We need a clear cover for the flashing light at the very top of an underwater vehicle's mast, 12 a year. The light goes out sideways, all round.

The mast's tip is 17 mm across. From its flat end rises a round seat, 12 mm across and 5 mm high, and the LED stands on that: 11 mm across and 7.5 mm high. Measured from the flat end, the cover may be up to 20 mm tall, and should carry on the mast's outline. The space round the LED stays dry.

Outside is sea water at 1.0 MPa. The mast may be knocked sideways with 150 N, 11 mm above the flat end.

A clear, tough plastic is wanted, because a knock lands right on this piece. Polycarbonate suits, and for a dozen a year it is turned from rod and polished.

The outside is 17 mm across, flush with the mast, and 16 mm tall, with a 2 mm round at the top. The bore is 12.2 mm, which leaves 0.1 mm a side for adhesive on the seat. It is 13 mm deep: 5 mm of seat, 7.5 mm of LED and 0.5 mm to spare. A small chamfer at the mouth gives excess adhesive somewhere to go.

That leaves a 2.4 mm side wall and a 3 mm roof. The wall is thick for its radius, so sea pressure stresses it most at the bore: 2 × 1.0 × 8.5² / (8.5² − 6.1²) = 4.1 MPa. The knock acts 6 mm above the seat, and bends the tube there by about 2.5 MPa. Both are low for polycarbonate, so the bond is the part to prove by test. The plain tube lets light out evenly all round.

The part in CadQuery (millimetres):

```python
"""Strobe lens."""

import cadquery as cq

EDGE = 0.5
MAST_TIP_D = 17
STROBE_LENS_H, STROBE_LENS_ROUND = 16, 2  # the top of the mast's tip, clear all round
STROBE_SEAT_D = 12
STROBE_ROOM = 13
GLUE = 0.1

lens = (
    cq.Workplane("XZ")
    .moveTo(0, STROBE_LENS_H)
    .lineTo(MAST_TIP_D / 2 - STROBE_LENS_ROUND, STROBE_LENS_H)
    .tangentArcPoint((MAST_TIP_D / 2, STROBE_LENS_H - STROBE_LENS_ROUND), relative=False)
    .lineTo(MAST_TIP_D / 2, 0)
    .lineTo(STROBE_SEAT_D / 2 + GLUE + EDGE, 0)
    .lineTo(STROBE_SEAT_D / 2 + GLUE, EDGE)
    .lineTo(STROBE_SEAT_D / 2 + GLUE, STROBE_ROOM)
    .lineTo(0, STROBE_ROOM)
    .close()
    .revolve(360, (0, 0), (0, 1))
)

result = lens
```
